Each rear wheel of a toy car turns on its own short shaft, which also carries a slipping clutch. Measured outward from the car's middle, where the opposite shaft begins, it runs in a 4.08 mm bore up to 4.85 mm and in a 3.08 mm bore from 24.35 to 33.4. A loose gear with a 4.08 mm bore sits at 14.2 to 17.4 mm; a spring 5.3 mm across, 8 mm long when fitted, pushes it outward from 6.2 mm against a hub pressed on at 17.4. The wheel is pressed on last, from 34 to 44 mm; hub and wheel are bored to suit. The tyre's middle, at 39.7 mm, can take 106 N, the torque is 60 mN m, and 200,000 are needed a year.

Bending at the wheel sets the material. At the wheel's inner face, 106 N × 5.7 mm on a 2.8 mm section gives 280 MPa, too much for plastic but within what cold-worked steel stands.

The shape only steps down toward the wheel: 4 mm, then 3, then 2.8. A header makes that from wire in a few blows without chips, and nickel keeps rust away. The one larger feature is an upset collar, 6.4 mm across and 1.2 mm thick, at 5 mm. Its outer face carries the spring, and its inner face runs against the inner bearing with 0.15 mm of play.

At 17.4 mm the step from 4 to 3 mm is a shoulder that the hub is pressed home against, so the spring's length is right without measuring. A pull on the wheel also passes through this shoulder into the hub.

The wheel's seat is 2.8 mm. A knurl rolled on it adds about 0.15 mm. It must stay under 3 mm over its crests, because during assembly it passes through the hub, whose 2.96 mm bore has to stretch over the 3 mm shaft anyway, and through the 3.08 mm bearing.

CAD program (OpenSCAD, mm):

```openscad
// Half axle.

$fn = 96;

wheel_x = 34;
axle_d = 3;
axle_end = 44;
output_z = 14.2;  // the loose gear, which backs off 0.8 mm against the spring when the clutch slips
output_w = 3.2;
shank_d = 4;
collar_z = 5;
axle_collar = [6.4, 1.2];  // diameter, width
shoulder_z = output_z + output_w;  // the clutch hub is pressed home against the shoulder
wheel_seat_d = 2.8;  // its knurl, which isn't drawn, stays under 3 mm, so that it passes through the hub and the outer bearing

// A half section through the Z axis, from [radius, z] corners.
half_axle = [
    [0, 0.3],
    [shank_d / 2 - 0.3, 0.3],
    [shank_d / 2, 0.6],
    [shank_d / 2, collar_z],
    [axle_collar[0] / 2, collar_z],
    [axle_collar[0] / 2, collar_z + axle_collar[1]],
    [shank_d / 2, collar_z + axle_collar[1]],
    [shank_d / 2, shoulder_z],
    [axle_d / 2, shoulder_z],
    [axle_d / 2, wheel_x - 0.3],
    [wheel_seat_d / 2, wheel_x],
    [wheel_seat_d / 2, axle_end - 0.4],
    [wheel_seat_d / 2 - 0.4, axle_end],
    [0, axle_end]
];

rotate_extrude()
    polygon(half_axle);
```
